- Marks where the grip begins on a drone's carrying boom, and gives the hand a stop when the operator pushes the craft forward.
- The boom is a plain carbon tube, 16 mm outside with a 0.5 mm wall, so it must not be drilled or pinched.
- Position: front face 248 mm from the boom's front end. The grip is the stretch behind it, to 406 mm.
- Push from the hand: up to 30 N along the boom.
- Used with wet gloves, and wiped down after each job.
- One per drone, so 25 a year.

A thin tube that may not be drilled or pinched calls for a bonded ring. It is turned from ABS rod; red stock shows the start of the grip without paint that gloves would wear off.

The bore is 16.1 mm, which slides over the tube and leaves a thin film for adhesive. At 22 mm long the bond covers about 1,100 mm², so a 30 N push loads it at under 0.03 MPa.

The outside is 20 mm, a step of 2 mm all round. A gloved hand can feel and push on that, and the wall is still nearly 2 mm thick. Both ends have a 1.5 mm chamfer, so no sharp edge meets the hand and the ring can go on either way round.

CAD program (FreeCAD, mm):

```python
"""Boom collar."""

import FreeCAD as App
import Part
from FreeCAD import Vector

COLLAR_D = 20
COLLAR_L = 22
COLLAR_CHAMFER = 1.5
COLLAR_BORE = 16.1


def turned(profile):
    """A round piece from its half section, as (radius, z)."""
    points = [Vector(x, 0, z) for x, z in profile]
    face = Part.Face(Part.makePolygon(points + points[:1]))
    return face.revolve(Vector(0, 0, 0), Vector(0, 0, 1), 360)


r, bore, c = COLLAR_D / 2, COLLAR_BORE / 2, COLLAR_CHAMFER

result = turned([(bore, 0), (r - c, 0), (r, c), (r, COLLAR_L - c), (r - c, COLLAR_L), (bore, COLLAR_L)])
Part.show(result)
```
